One of two upright plates that locate the shafts of a 12 kV breaker's spring mechanism is needed, 1,500 a year. Places are y/z, rearward from the breaker truck's lock tongues and up from the floor: a folded back plate bounds it at 146/488, 146/275 and 197/116, a floor pan at z 56 with a front lip at y −11.5, and a floor hatch starts at y 247. It holds the main shaft's 38 mm sleeve (122/176), the 28 mm charging shaft (66/360), whose bearing sits in a 60 mm boss, its middle 9 mm off the plate's outer face, and pushes up with 3.4 kN, the closing spring's 18 mm anchor pin (21/116, 730 N down), turning 12 mm shafts (122/306, 26/302, 26/248), a fixed 12 mm pivot (36/208), an 8 mm flag rod (52/430), 5 mm stop pins (36.4/186, 46.7/240.5, 45.1/222.5), a coil's M4 screws (76/272, 76/296), a 32 mm cable grommet (115/462) and the earth lead's M6 clinch nut (30/456, in an 8.7 mm hole). The poles' 16 mm rocker pivots need a clear way at 216/86.

Many shafts must line up with a second plate, so what matters here is where the holes lie after welding. The plate is laser-cut from 5 mm S235. Its seats are reamed and bored in line once the housing is welded, because welding would pull finished holes out of line.

The largest load is the charging shaft's: 3,400 N / ((60 − 30) × 5 mm) = 23 MPa behind the boss, where the shaft's hole takes half the width. The spring pushes shaft and anchor apart, which stretches the plate in its own plane, where it is stiff. But the bearing's middle stands 11.5 mm outside the plate's, so the load also bends the plate, by 3,400 N × 11.5 mm = 39 N m. Strips 60 mm wide above and below the boss share that: 19,550 N mm / (60 × 5² / 6 mm³) = 78 MPa. Even added up, the two make about 100 MPa, well under the 235 MPa at which S235 yields.

The three turning shafts get 14 mm holes for bushes with 1 mm walls. The fixed pivot doesn't turn and sits straight in a 12 mm hole. The charging shaft runs in its bearing, so its hole is 30 mm and clears it by 1 mm all round.

The plate ends at y = 240, 7 mm before the hatch. Its lower front corner is cut off by 8 mm to clear the floor pan's bend.

CAD program (build123d, mm):

```python
"""Left partition. x is the brief's y and y is its z; the thickness runs along z, from the outer face toward the breaker's middle.
The seats are drawn finished: the laser cuts them smaller, to leave stock for reaming and boring."""

import math
from build123d import *

ORIGIN = (0, 0)


def polar(centre, radius, angle):
    return centre[0] + radius * math.cos(math.radians(angle)), centre[1] + radius * math.sin(math.radians(angle))


def heading(a, b):
    return math.degrees(math.atan2(b[1] - a[1], b[0] - a[0]))


def knee(a, arm, b, link):
    """Where an arm about a meets a link from b, on the left of the line from a to b."""
    span = math.dist(a, b)
    return polar(a, arm, heading(a, b) + math.degrees(math.acos((arm**2 + span**2 - link**2) / (2 * arm * span))))


SHEET, BEND_R = 4, 4
FRONT_Y, BACK_Y, SHELF_Y, REAR_Y = -15.5, 150, 200, 381
FLOOR_Z = 52
SEAM_Z = 86
SHELF_Z = 120
KINK_Z = 276
TOP_Z = 492
EDGE_Y = FRONT_Y + 1.5  # clear of the front cover's bends
BACK_LINE = [(EDGE_Y, TOP_Z), (BACK_Y, TOP_Z), (BACK_Y, KINK_Z), (SHELF_Y, SHELF_Z), (REAR_Y, SHELF_Z), (REAR_Y, SEAM_Z)]
PIVOT_HOLE = 17
PARTITION_T = 5
PARTITION_FRONT = -8
PARTITION_END = 240
SLEEVE_BORE = 38
DOWEL_GRIP = 0.02
SHAFT_HOLE = 30
BUSH_WALL = 1
WIREWAY = (115, 462)
WIREWAY_D = 32
EARTH_POINT = (30, 456)
MAIN, ROCKER = (122, 176), (216, 86)
STOP_SWING = 37
PLAY = 0.2
POLE_ANGLE = 223
DRIVE_ARM = 65
DRIVE_EYE = 13
DRIVE_ANGLE = POLE_ANGLE - 60
CLOSED_STOP_D = 20
CLOSED_STOP = polar(polar(MAIN, DRIVE_ARM, DRIVE_ANGLE + STOP_SWING), DRIVE_EYE + CLOSED_STOP_D / 2, DRIVE_ANGLE + STOP_SWING + 75)
CHARGE = (66, 360)
GUIDE = (122, 306)
CLOSING_ANCHOR = (21, 116)
ANCHOR_D = 18
CLOSE_SHAFT, TRIP_SHAFT, LATCH = (26, 302), (26, 248), (36, 208)
RELEASE_D = 12
RELEASE_TURN = 21
STOP_ROLLER_R = 34
PROP_ROOT = 11
PROP_TIP = 5
PROP_L = math.sqrt(math.dist(CHARGE, CLOSE_SHAFT) ** 2 - STOP_ROLLER_R**2)
STOP_ROLLER_CHARGED = knee(CLOSE_SHAFT, PROP_L, CHARGE, STOP_ROLLER_R)
PROP_ANGLE = heading(CLOSE_SHAFT, STOP_ROLLER_CHARGED)
RELEASES = ((-1, TRIP_SHAFT), (1, CLOSE_SHAFT))
PADDLE_T = 2
PADDLE_ARM = 10
BUFFER_D = 10
BUFFER_ARM = 27
BUFFERS = {
    -1: polar(polar(TRIP_SHAFT, BUFFER_ARM, -RELEASE_TURN), PADDLE_ARM + PADDLE_T + BUFFER_D / 2, -RELEASE_TURN - 90),
    1: polar(polar(CLOSE_SHAFT, BUFFER_ARM, PROP_ANGLE + RELEASE_TURN), (PROP_ROOT + PROP_TIP + BUFFER_D) / 2, PROP_ANGLE + RELEASE_TURN + 90),
}
TORSION_PIN_R = 22
STOP_PIN_D = 5
PADDLE_STOP_ANGLE = math.degrees(math.asin((PADDLE_ARM - STOP_PIN_D / 2) / TORSION_PIN_R))
LATCH_STOP_ANGLE = 271
COIL_ARM = 26
COIL_FACE = -8
COIL_SCREWS = [(24, -16), (24, -40)]
FLAG = (52, 430)
FLAG_SWING = 20
FLAG_TAIL = 45
FLAG_TAIL_ANGLE = 10
FLAG_PIN = polar(FLAG, FLAG_TAIL, FLAG_TAIL_ANGLE)
FLAG_ROD_D = 8
FLAG_EYE = 6
SWITCH_KNOB = 3.2
LIMIT_PRESS = 1.7
SWITCH_HOLES = [(-1, -13), (21, -3)]
SETTING_HOLE = 5
FLAP_T = 1.5
FLAP_UNDER = polar(ORIGIN, FLAG_TAIL, FLAG_TAIL_ANGLE - FLAG_SWING)[1] - FLAG_EYE - FLAP_T
LIMIT_SWITCH = (FLAG_PIN[0], FLAG[1] + FLAP_UNDER + LIMIT_PRESS - SWITCH_KNOB)
CLINCH_HOLE = {6: 8.7, 8: 10.5}


def outline(points):
    """A face through corners (u, v), or (u, v, radius) where the corner is round."""
    if sum(a[0] * b[1] - b[0] * a[1] for a, b in zip(points, points[1:] + points[:1])) < 0:
        points = points[::-1]
    corners = []
    for before, here, after in zip(points[-1:] + points[:-1], points, points[1:] + points[:1]):
        p = Vector(here[:2])
        if len(here) == 2:
            corners.append([p])
            continue
        u, v = (Vector(before[:2]) - p).normalized(), (Vector(after[:2]) - p).normalized()
        half, r = math.acos(u.dot(v)) / 2, here[2]
        corners.append([p + u * (r / math.tan(half)), p + (u + v).normalized() * (r / math.sin(half) - r), p + v * (r / math.tan(half))])
    edges = []
    for corner, following in zip(corners, corners[1:] + corners[:1]):
        if len(corner) == 3:
            edges.append(Edge.make_three_point_arc(*corner))
        if (following[0] - corner[-1]).length > 1e-6:
            edges.append(Edge.make_line(corner[-1], following[0]))
    return Face(Wire(edges))


def sheet_faces(line, t, r):
    """Both faces of a bent sheet of thickness t that lies on the right of the line, with inside radius r."""
    ways = [heading(a, b) for a, b in zip(line, line[1:])]
    near, far = [line[0]], [polar(line[0], t, ways[0] - 90)]
    for p, a, b in zip(line[1:], ways, ways[1:]):
        bend = (b - a + 180) % 360 - 180
        near.append((*p, r if bend > 0 else r + t))
        far.append((*polar(p, t / math.cos(math.radians(bend / 2)), a + bend / 2 - 90), r + t if bend > 0 else r))
    return near + [line[-1]], far + [polar(line[-1], t, ways[-1] - 90)]


def holes(d, *places):
    """Round holes in the open sketch."""
    with Locations(*places):
        Circle(d / 2, mode=Mode.SUBTRACT)


def inside_corners():
    """The inside of the back plate, from the top front edge to the seam."""
    return sheet_faces(BACK_LINE, SHEET, BEND_R)[1]


def release_point(side, shaft, u, v):
    """A place beside a release shaft; the trip side is the closing side turned over."""
    return shaft[0] + u, shaft[1] + side * v


def partition(side, shaft):
    """A cheek of the mechanism."""
    low, shelf = FLOOR_Z + SHEET, SHELF_Z - SHEET
    with BuildPart() as plate:
        with BuildSketch():
            add(outline([(PARTITION_FRONT, TOP_Z - SHEET), *inside_corners()[1:4], (PARTITION_END, shelf), (PARTITION_END, low), (0, low), (PARTITION_FRONT, low + 8)]))
            holes(SLEEVE_BORE, MAIN)
            holes(SHAFT_HOLE, CHARGE)
            holes(PIVOT_HOLE, ROCKER)
            holes(RELEASE_D + 2 * BUSH_WALL, GUIDE, CLOSE_SHAFT, TRIP_SHAFT)
            holes(RELEASE_D, LATCH)
            holes(WIREWAY_D, WIREWAY)
            holes(FLAG_ROD_D, FLAG)
            holes(STOP_PIN_D - DOWEL_GRIP, polar(LATCH, TORSION_PIN_R, LATCH_STOP_ANGLE), release_point(side, shaft, *polar(ORIGIN, TORSION_PIN_R, PADDLE_STOP_ANGLE)), BUFFERS[side])
            holes(4, *[release_point(side, shaft, COIL_ARM + u, COIL_FACE + v) for u, v in COIL_SCREWS])
            if side < 0:
                holes(ANCHOR_D + PLAY, CLOSING_ANCHOR)
                holes(CLINCH_HOLE[6], EARTH_POINT)
            else:
                holes(12.2, CLOSED_STOP)
                holes(SETTING_HOLE, *[(LIMIT_SWITCH[0] + u, LIMIT_SWITCH[1] + v) for u, v in SWITCH_HOLES])
        extrude(amount=PARTITION_T)
    return plate.part


result = partition(*RELEASES[0])
```
